A small rotary actuator presents its tool on this output piece, which must pass 0.9 N m, 30 N along the axis and 0.2 N m of tilt to the shaft without backlash. With z from the tool face, the tool needs four M3 on a 20 mm circle at 45°, a 10 H7 bore 2.5 deep and a 3 H7 dowel hole 10 from the centre, on the centre line parallel to the shaft's flats; the housing's front face lies at z 7, and a 12 × 21 × 5 bearing, whose inner ring is 14.9 across, starts at z 9.5. The shaft's end is at z 10, with a 6 mm pilot 7 long and then two flats 6.51 apart; an M4 cap screw at 2.5 N m pulls the piece against a flat stop lever at z 21.35, inside a 13.2 mm hole, and 1,000 are made a year.

Friction has to carry the torque, because any sliding fit on the flats has play. The M4 screw gives 2.5/(0.2 × 0.004) = 3.1 kN, and the end of the hub, pressed on the lever at about 4.6 mm radius, holds 1.7 N m with a friction coefficient of 0.12. The fork, 6.56 mm wide, slides over the flats and serves as a backup.

The piece is turned from 6061 bar in two chuckings, then the tool holes and fork are milled and it is hard anodised. The plate is 28 mm across and 6.5 thick, 0.5 clear of the housing, and its threads and dowel hole go right through.

The shoulder is 14.5 mm, so it touches only the bearing's inner ring. The journal is 12.01 for a press fit. Behind it the hub drops to 11.8, so the bearing slides over it freely. Inside their chamfers the fork's two legs bear on 24 mm², which the clamp loads to about 130 MPa.

The part in CadQuery (millimetres):

```python
"""Flange, with z from its tool face. Names that end in _AT are distances from the housing's front face, which lies at z 7."""

import cadquery as cq
from math import cos, radians, sin

EDGE = 0.3
LEAD_IN = 0.3
M3 = 3
M4_CLEAR = 4.3
M4_SINK = 7.5
FLANGE_BEARING, FLANGE_BEARING_AT = (12, 21, 5, 14.9), 2.5  # 6801: pressed on the flange, slides in its seat
TIGHT = 0.01
END_PLAY = 0.5
TRACK_AT = 15.6
CATCH_T = 2.5
CATCH_AT = TRACK_AT - CATCH_T / 2
FLANGE_D, FLANGE_OUT, FLANGE_T, FLANGE_EDGE = 28, 7, 6.5, 0.5
FLANGE_L = FLANGE_OUT + CATCH_AT
FLANGE_SHOULDER_D, FLANGE_HUB_D, FLANGE_SINK = 14.5, 11.8, 7
TOOL_PCD, TOOL_PILOT_D, TOOL_PILOT_DEPTH, TOOL_DOWEL_D = 20, 10, 2.5, 3  # tool face: 4 x M3, 10 H7, 3 H7
TOOL_SCREWS = [(TOOL_PCD / 2 * cos(radians(a)), TOOL_PCD / 2 * sin(radians(a))) for a in (45, 135, 225, 315)]
TOOL_DOWEL = (0, TOOL_PCD / 2)
ROTOR_AT = 3
PILOT_D = 6
PILOT_L = 7
FLATS = 6.5
FORK_PLAY = 0.05
FORK_W = FLATS + TIGHT + FORK_PLAY
FLANGE_BORE_DEPTH = CATCH_AT - ROTOR_AT + END_PLAY
FORK_DEPTH = FLANGE_BORE_DEPTH - PILOT_L


def rear_face(z):
    """A face at z that looks to the rear."""
    return cq.Workplane("XY", origin=(0, 0, z))


def front_face(z):
    """A face at z that looks to the front; x is mirrored on it."""
    return cq.Workplane(cq.Plane(origin=(0, 0, z), xDir=(-1, 0, 0), normal=(0, 0, -1)))


def flange_profile():
    """The flange's outside as (radius, z), from its tool face to the end of its hub."""
    rim, shoulder, journal, hub = FLANGE_D / 2, FLANGE_SHOULDER_D / 2, (FLANGE_BEARING[0] + TIGHT) / 2, FLANGE_HUB_D / 2
    seat = FLANGE_OUT + FLANGE_BEARING_AT
    return [(rim - FLANGE_EDGE, 0), (rim, FLANGE_EDGE), (rim, FLANGE_T - EDGE), (rim - EDGE, FLANGE_T), (shoulder, FLANGE_T),
            (shoulder, seat), (journal, seat), (journal, seat + FLANGE_BEARING[2]), (hub, seat + FLANGE_BEARING[2] + LEAD_IN),
            (hub, FLANGE_L - LEAD_IN), (hub - LEAD_IN, FLANGE_L)]


flange = (
    cq.Workplane("XZ")
    .polyline([(0, 0), *flange_profile(), (0, FLANGE_L)])
    .close()
    .revolve(360, (0, 0, 0), (0, 1, 0))
)

# pilot and dowel holes, with their lead-ins
flange = (
    flange.copyWorkplane(front_face(0))
    .pushPoints([(0, 0)])
    .hole(TOOL_PILOT_D, TOOL_PILOT_DEPTH)
    .pushPoints([TOOL_DOWEL])
    .hole(TOOL_DOWEL_D)
    .faces("<Z")
    .edges("%CIRCLE")
    .filter(lambda e: e.radius() < TOOL_PILOT_D)
    .chamfer(LEAD_IN)
)

# screw holes
flange = (
    flange.copyWorkplane(front_face(0))
    .pushPoints([(0, 0)])
    .cboreHole(M4_CLEAR, M4_SINK, FLANGE_SINK)
    .pushPoints(TOOL_SCREWS)
    .hole(M3)
)

# seat for the shaft's pilot, and the fork that takes its flats
flange = (
    flange.copyWorkplane(rear_face(FLANGE_L))
    .pushPoints([(0, 0)])
    .hole(PILOT_D, FLANGE_BORE_DEPTH)
    .pushPoints([(0, 0)])
    .rect(FORK_W, FLANGE_D)
    .cutBlind(-FORK_DEPTH)
    .edges("|Y")
    .edges(">Z")
    .chamfer(LEAD_IN)
)

result = flange
```
